In a desk robot a small arm swings 21° on a shaft. This piece joins the shaft to the flat coil that drives it and to its return spring.

Datum: pivot axis; x toward the coil's middle; depths behind the base's face; angles anticlockwise, seen from the front.

- Shaft 3 mm, with a flat 1.2 mm from the axis, facing 105° from x, from depth 14.0. The bearing ends at 13.8; its outer ring starts at 5.4 mm diameter. A clip sits at 18.3.
- Coil: 1.5 mm thick, depth 16.8 to 18.3, sides along rays at ±21°, from 11 to 24.5 mm out. Two 0.6 mm leads leave its inner end.
- Beyond 11 mm, magnet and iron leave depth 16.3 to 18.8 free.
- Rubber stops, 6 mm across and 22 mm out, come to 32.7° from x at each end of swing.
- Spring: 0.25 N, loop 2.5 mm inside, 9 mm out at 106.5°, depth 20.5.
- Torque 5 mN·m; 150 a year.

The carrier closes round the coil, so in metal it would be a shorted turn that brakes the arm. Printed PA12 does not conduct, is light, and makes plate, hub and peg in one piece.

The plate is as thick as the coil, 1.5 mm, which leaves 0.5 mm to magnet and iron on either side. A frame 1.2 mm wide surrounds the coil, which is bonded in with 0.1 mm of room. The frame's edges stop about 0.16 mm short of the rubber at each end of the swing.

The hub is 7 mm across, but its last 0.5 mm narrows to 5 mm, so it presses on the bearing's inner ring only. Its bore has a flat that matches the shaft's, with 0.05 mm of play, and glue takes that up.

The leads lie in a slot 1.6 mm wide that runs in to 5.5 mm from the axis, well clear of the iron. The spring's loop goes on a 2 mm peg with a 3.2 mm head that keeps it there.

The part in build123d (millimetres):

```python
"""Coil carrier. Origin: the pivot axis, on the base's face; z points to the front, so depths are negative. Coil along +x, spring lever and flat turned to match."""

import math
from build123d import *

UP = (0, 0, 0)
DOWN = (180, 0, 0)
ON_FOOT = (Align.CENTER, Align.CENTER, Align.MIN)
HANGING = (Align.CENTER, Align.CENTER, Align.MAX)
CUT = Mode.SUBTRACT
ARM_ANGLE = 148.5
ARM_RANGE = (-21, 0)
ARM_SET_ANGLE = 120
PIVOT_BEARING = (3, 7, 3)
PIVOT_SEAT = 7.8
PIVOT_END = PIVOT_SEAT + 2 * PIVOT_BEARING[2]
CLIP_GROOVE = 2.3
YOKE_ANGLE = 153
YOKE_T = 2
YOKE_DEPTH = 12.8
MAGNET_T = 1.5
COIL_R = (11, 24.5)
COIL_HALF = 21
COIL_T = 1.5
COIL_FRAME = 1.3
LEAD_SLOT = (5.5, 1.6)  # in the carrier, from this radius out to the coil; width
COIL_DEPTH = YOKE_DEPTH + YOKE_T + MAGNET_T + 0.5
CLIP_DEPTH = COIL_DEPTH + COIL_T
COIL_ANGLE = YOKE_ANGLE - sum(ARM_RANGE) / 2
SPRING_ARM = 9
SPRING_D = 3
SPRING_PEG = 2
SPRING_DEPTH = 20.5


def polar(r, angle, about=(0, 0)):
    return about[0] + r * math.cos(math.radians(angle)), about[1] + r * math.sin(math.radians(angle))


def on_xy(points, z, way=UP):
    return [Location((x, y, z), way) for x, y in points]


def bosses(places, d, height):
    """Round bosses that rise from each place."""
    with Locations(*places):
        Cylinder(d / 2, height, align=ON_FOOT)


def holes(places, d, depth):
    """Flat-bottomed holes that sink from each place."""
    with Locations(*places):
        Cylinder(d / 2, depth, align=HANGING, mode=CUT)


def rounded_polygon(points, plane=Plane.XY):
    with BuildSketch(plane) as outline:
        with BuildLine():
            Polyline(*[p[:2] for p in points], close=True)
        make_face()
        for x, y, r in points:
            fillet(outline.vertices().sort_by_distance((x, y, 0))[0], r)
    return outline.sketch


def spring_peg(at):
    """Its head keeps the spring's loop on."""
    neck = SPRING_DEPTH + SPRING_D / 2 + 0.1
    bosses(on_xy([at], -CLIP_DEPTH, DOWN), SPRING_PEG, neck - CLIP_DEPTH)
    bosses(on_xy([at], -neck, DOWN), SPRING_PEG + 1.2, 1)


def coil_outline():
    near, far = [(r, r * math.tan(math.radians(COIL_HALF))) for r in COIL_R]
    return rounded_polygon([(near[0], -near[1], 2.1), (far[0], -far[1], 2.5), (*far, 2.5), (*near, 2.1)])


lever = polar(SPRING_ARM, 270 - COIL_ANGLE)
with BuildPart() as carrier:
    with BuildSketch(Plane.XY.offset(-CLIP_DEPTH)):
        add(coil_outline())
        offset(amount=COIL_FRAME)
        SlotCenterPoint((COIL_R[0] / 2, 0), (0, 0), 7)
        SlotCenterPoint((lever[0] / 2, lever[1] / 2), lever, 4)
        with BuildSketch(mode=Mode.PRIVATE) as room:
            add(coil_outline())
            offset(amount=0.1)
        add(room.sketch, mode=CUT)
        with Locations((LEAD_SLOT[0], 0)):
            Rectangle(COIL_R[0] - LEAD_SLOT[0], LEAD_SLOT[1], align=(Align.MIN, Align.CENTER), mode=CUT)
    extrude(amount=COIL_T)
    bosses([Pos(0, 0, -COIL_DEPTH)], 7, COIL_DEPTH - PIVOT_END - 0.5)
    bosses([Pos(0, 0, -COIL_DEPTH)], 5, COIL_DEPTH - PIVOT_END)
    spring_peg(lever)
    with BuildSketch(Plane.XY.rotated((0, 0, ARM_ANGLE + ARM_SET_ANGLE - COIL_ANGLE))):
        Circle(PIVOT_BEARING[0] / 2 + 0.05)
        with Locations((CLIP_GROOVE / 2 + 0.1, 0)):
            Rectangle(2, 4, align=(Align.MIN, Align.CENTER), mode=CUT)
    extrude(amount=-CLIP_DEPTH, mode=CUT)
    holes([Location()], PIVOT_BEARING[0] + 0.1, PIVOT_END + 0.3)

result = carrier.part
```
